A safety valve protects a boiler's superheater. It stands above the level main steam pipe, and this part connects the two.

- The pipe is 219 mm outside with a 12.5 mm wall. Heights are from its axis.
- A sheet-metal hood covers the pipe, with its top at 328 mm. The valve and its weld must be above the hood, where they can be reached. The hood's hole is 167 mm wide, and the hot pipe moves up to 22 mm sideways.
- The valve's inlet has a 75 mm bore and is 117 mm outside. Its seat is 45 mm in diameter.
- When it blows at 47.5 bar, the jet pushes sideways with 1.25 × 4.75 × 1,590 = 9,440 N, 215 mm above the inlet. It opens suddenly.
- Steam is at 400 °C.
- 12 a year, for outdoor use.

The stub must lead steam to the valve freely and stand up to its kick. It is a plain, thick P355 tube, 117 mm outside, 75 mm inside and 340 mm long. Tube isn't stocked in that size, so it is turned and bored from 120 mm round bar. Both diameters match the valve's inlet, so the butt weld has no step. The bore has 2.8 times the seat's area, so the stub does not throttle the valve.

It starts 80 mm from the pipe's axis and reaches 420 mm. Its lower end is 17 mm inside the bore at the bore's top, but stops 3 mm short of it at the two sides, where the bore curves down. The valve's weld is then 92 mm above the hood. In the hood's hole it has 25 mm all round, enough for the 22 mm of movement.

The kick bends it most at the pipe's surface, 525 mm below the jet: 9,440 × 525 / 130,700 = 38 MPa. Sudden opening may double that to 76 MPa. Pressure adds only about 11 MPa of hoop stress, so the 21 mm wall serves mainly against bending.

The pipe's 12.5 mm wall is the weak spot, and alone it is too weak. The same moment gives 9,440 × 525 / (π × 48² × 12.5) = 54.8 MPa there, and the usual factor for an unreinforced branch, 2.76, makes that 151 MPa, or 302 MPa with sudden opening. P355 yields at about 200 MPa at 400 °C. So the pipe's designer is asked for a P355 pad welded on round the stub, 20 mm thick, bent to the pipe and 60 mm wide along its surface; it lowers the factor to 1.09 and the 302 MPa to about 120 MPa. The boiler must not be fired without it. The stub is plain outside, so the pad slides down over it once the stub is welded to the pipe. The pad is 237 mm long and can't pass the hood's hole, so it is welded on before the hood and the valve. A 6 mm hole through it lets the air out during welding, and later shows any leak beneath. The pad's top is at 130 mm, well below the hood.

The part in build123d (millimetres):

```python
"""Relief stub. Carries the superheater's safety valve, which lifts first and so keeps steam in the loops.

Z points up from the stub's lower end, which lies 80 above the pipe's axis.
The outside is plain, so that the pipe's reinforcing pad slides over it.
"""

from collections import namedtuple
from build123d import *

Flange = namedtuple("Flange", "bore neck d t face circle count hole")
DN80 = Flange(75, 117, 210, 31.8, 127, 168.3, 8, 22)
PIPE_STOP = 80
RELIEF_REACH = 420


def neck_of(size):
    return size.neck, (size.neck - size.bore) / 2


size = neck_of(DN80)
length = RELIEF_REACH - PIPE_STOP

d, wall = size
with BuildPart() as part:
    with BuildSketch():
        Circle(d / 2)
        Circle(d / 2 - wall, mode=Mode.SUBTRACT)
    extrude(amount=length)

result = part.part
```
